- Turns an air cylinder's stroke into rotation of a pinion in an indexing table; 300 a year.
- Datum: the rod's axis and the rack's striker end. Sideways is positive toward the pinion.
- Pinion: module 2, 60 teeth, 20°, pitch line 18 mm sideways, face from 4 mm below the axis to 14 above. On station its centre is at 115 mm, with a tooth pointing at the rack; the rack then moves 64 mm toward the cylinder and back.
- Guide: wall at −20.05 sideways, roof 14 mm up, with a groove from −8.5 to 8 and 6 mm deep. A lip 12 mm below the axis, from the wall to −14 sideways, carries the rack.
- Rod joint: head 20 x 10 mm, neck 12 mm, pushing at 152.9 mm. It must float, and must unhook downward once the cylinder is lowered 15 mm.
- Cam 12 mm below, −5.5 sideways: M5 at 39 and 53, 5 mm dowels at 29 and 63.
- Striker pad: M6, 14 mm pilot.
- Everything enters through a 56 mm bore.
- Force 3.5 kN; oil bath.

Seventeen tooth spaces cover the stroke and run on about 18 mm past the pinion's centre at each end. Over the pinion's 17.9 mm of common face, 3.5 kN bends the teeth with roughly 200 MPa. C45 carries that once the teeth are induction hardened.

The bar is 171 mm long and 40 mm from back to tooth tips. Its farthest corner lies 24.4 mm from the rod's axis, so it passes through the 56 mm bore. The flat back takes the teeth's thrust, and a tongue 15.9 mm wide on top keeps the back against its wall.

At the cylinder end a T-slot, open from below, holds the joint with 0.1 mm of play. Its lips are 8 mm thick and end 7.5 mm above the underside, which lets the lowered joint come out endways.

The rack is milled from flat bar. Back, tongue and shoulders are ground after hardening.

CAD program (CadQuery, mm):

```python
"""Rack."""

import math
import cadquery as cq

LINE_Y, LINE_Z = -78, 64  # the rod's axis in the table, from the pinion's axis and the table's foot
LEAD = 0.5  # lead-in chamfer
PITCH = {3: 0.5, 5: 0.8, 6: 1, 8: 1.25, 12: 1.75}
CAM_DOWEL_D = 5
MODULE, TEETH, PRESSURE_ANGLE, BACKLASH = 2, 60, 20, 0.1
PITCH_R = MODULE * TEETH / 2
RACK_X, RACK_L, RACK_BACK, RACK_Z, RACK_TOP, RACK_PLAY = -115, 171, -98, 52, 78, 0.1
RACK_GAPS = range(-13, 4)  # tooth spaces, counted from the one at the pinion's centre on station
TONGUE_W = 16
TONGUE_H = 5.5
JOINT_HEAD_T = 10
JOINT_NECK_D = 12
JOINT_LIP = 8
JOINT_SLOT_L = 29
JOINT_SLOT_DEPTH = 23
JOINT_STEP_DEPTH = 7.5
STRIKER_PILOT_D = 14
STRIKER_PILOT_L = 3
BOLT_TRAVEL = 9
LUG_R = 6
LUG_Y = -88
CAM_X = -92
CAM_W = 15
CAM_SCREW_XS, CAM_DOWEL_XS = (16, 30), (6, 40)  # from the cam's end
CAM_Y = LUG_Y + LUG_R - BOLT_TRAVEL  # the cam's crest


def tan(degrees):
    return math.tan(math.radians(degrees))


CAM_SCREWS, CAM_DOWELS = ([(x, CAM_W / 2) for x in xs] for xs in (CAM_SCREW_XS, CAM_DOWEL_XS))


def hole(part, mouth, *steps):
    """Sinks a hole of (diameter, depth) steps, widest first, along the normal of its mouth's workplane."""
    for d, depth in steps:
        part = part.cut(mouth.circle(d / 2).extrude(depth))
    return part


def tapped(d, depth):
    """Steps of a blind thread: drilled three pitches deeper than it is tapped."""
    return (d, depth), (round(d - PITCH[d], 1), depth + 3 * PITCH[d])


RACK_PITCH_Y, RACK_UNDER, RACK_OVER = -PITCH_R - LINE_Y, RACK_Z - LINE_Z, RACK_TOP - RACK_PLAY - LINE_Z
RACK_GAP_XS = [k * math.pi * MODULE - RACK_X for k in RACK_GAPS]
RACK_CAM_SCREWS, RACK_CAM_DOWELS = ([(x + CAM_X - RACK_X, y + CAM_Y - LINE_Y) for x, y in holes] for holes in (CAM_SCREWS, CAM_DOWELS))
RACK_CAM_THREAD, RACK_DOWEL_DEPTH, STRIKER_THREAD = tapped(5, 10.5), 11, tapped(6, 15.5)
JOINT_PLAY, JOINT_SLOT_CORNER = 0.1, 4.2
JOINT_SLOT_X = RACK_L - JOINT_LIP - JOINT_HEAD_T - JOINT_PLAY  # the face that the joint pushes on


def joint_pocket(length, depth):
    return (
        cq.Workplane("XY", origin=(JOINT_SLOT_X, 0, RACK_UNDER))
        .box(length, JOINT_SLOT_L, depth, centered=(False, True, False))
        .edges("|Z")
        .fillet(JOINT_SLOT_CORNER)
    )


def joint_slot():
    neck = cq.Workplane("XY", origin=(RACK_L, 0, RACK_UNDER)).box(
        2 * JOINT_LIP + 4, JOINT_NECK_D + 1, JOINT_SLOT_DEPTH, centered=(True, True, False)
    )
    return joint_pocket(JOINT_HEAD_T + JOINT_PLAY, JOINT_SLOT_DEPTH).union(neck)


def joint_step():
    """The slot's lips end this much higher, so that the unbolted cylinder can be lowered in its window and unhooked from outside."""
    return joint_pocket(JOINT_SLOT_L, JOINT_STEP_DEPTH)


def tooth_gaps():
    half = lambda y: (math.pi * MODULE / 2 + BACKLASH) / 2 + y * tan(PRESSURE_ANGLE)
    root = -1.25 * MODULE
    gap = [(-half(root), root), (half(root), root), (half(MODULE), MODULE), (-half(MODULE), MODULE)]
    gaps = cq.Workplane("XY", origin=(0, 0, RACK_UNDER))
    for gap_x in RACK_GAP_XS:
        gaps = gaps.polyline([(gap_x + x, RACK_PITCH_Y + y) for x, y in gap]).close()
    return gaps.extrude(RACK_OVER - RACK_UNDER)


def make_rack():
    """Its back bears on the slide's wall against the thrust of the teeth, and its tongue keeps it there."""
    back, tips, tongue = RACK_BACK - LINE_Y, RACK_PITCH_Y + MODULE, (TONGUE_W - RACK_PLAY) / 2
    rack = (
        cq.Workplane("YZ")
        .polyline([
            (back, RACK_UNDER), (tips, RACK_UNDER), (tips, RACK_OVER), (tongue, RACK_OVER),
            (tongue, RACK_OVER + TONGUE_H), (-tongue, RACK_OVER + TONGUE_H), (-tongue, RACK_OVER), (back, RACK_OVER),
        ])
        .close()
        .extrude(RACK_L)
    )

    # dowel and screw holes for the cam, from below
    under = cq.Workplane("XY", origin=(0, 0, RACK_UNDER))
    rack = hole(rack, under.pushPoints(RACK_CAM_DOWELS), (CAM_DOWEL_D, RACK_DOWEL_DEPTH))
    rack = rack.faces("<Z").edges("%CIRCLE").chamfer(LEAD)
    rack = hole(rack, under.pushPoints(RACK_CAM_SCREWS), *RACK_CAM_THREAD)

    # the striker's pilot and thread, in the end
    rack = hole(rack, cq.Workplane("YZ"), (STRIKER_PILOT_D, STRIKER_PILOT_L + 0.5))
    rack = rack.faces("<X").edges("%CIRCLE").chamfer(LEAD)
    rack = hole(rack, cq.Workplane("YZ"), *STRIKER_THREAD)

    return rack.cut(tooth_gaps()).cut(joint_slot()).cut(joint_step())


result = make_rack()
```
